This part anchors a steering actuator to a vehicle's front axle. Take the axle's centre as datum. The axle is a 70 mm square steel tube whose flat top is 35 mm up; it is free between a flange 79 mm from the centre and a plate 248 mm from it. The actuator's eye turns on an upright 20 mm shoulder screw with an M16 thread, 170 mm out from the centre and 140 mm in front of the tube's middle. The eye's underside is 45 mm up. The actuator pushes and pulls with 6 kN along the axle, 60 mm up. Its housing starts 38 mm inward of the screw, hangs down to 25 mm up, and reaches 30 mm from the screw toward the tube. A fixed stop above the tube, from 200 to 240 mm out, 60 mm wide from front to rear and with its underside 68 mm up, must be passed as the axle swings 8° about a lengthwise pin 118 mm above its centre. The yearly need is 60.

A flat plate reaches from the tube's top to the eye's underside, since the two are just 10 mm apart in height. So it is 10 mm S355, laser cut, welded to the tube and powder coated. No bend or spacer is needed.

Round the screw the nose is 48 mm wide, which keeps at least 10 mm from the actuator's housing. Beyond the housing the plate widens to 90 mm on the tube, which gives long welds where the moment is largest: 6 kN × 105 mm = 630 N m at the tube's edge, or about 55 MPa.

The neck, 40 mm from the screw, is the weakest place. There bending gives about 60 MPa. The push acts 20 mm above the plate's middle and twists it by 120 N m, or about 80 MPa in shear. Together that is about 155 MPa, under half the yield.

Over the tube the outer edge steps in to 180 mm from the centre. At full swing it passes the stop with 11 mm to spare. The screw's hole is tapped M16.

CAD program (CadQuery, mm):

```python
"""Steering bracket. About the actuator's pin; its outer edge keeps clear of the swing stop."""

import cadquery as cq

AXLE_TUBE = 70
STEER_ARM = cq.Vector(-10, -140)
STEER_BASE = cq.Vector(-170, STEER_ARM.y)
STEER_BASE_T = 10
STEER_THREAD = 16

far = AXLE_TUBE / 2 - 12 - STEER_BASE.y
corners = [(-24, -25, 22), (24, -25, 22), (26, 40, 30), (80, far - 50, 10), (80, far, 5), (-10, far, 5), (-10, far - 65, 20), (-24, 30, 20)]

part = cq.Workplane("XY").polyline([(u, v) for u, v, radius in corners]).close().extrude(STEER_BASE_T)
for u, v, radius in corners:
    corner = cq.selectors.NearestToPointSelector((u, v, STEER_BASE_T / 2))
    part = part.edges("|Z").edges(corner).fillet(radius)

result = part.cut(cq.Workplane("XY").circle(STEER_THREAD / 2).extrude(STEER_BASE_T))
```
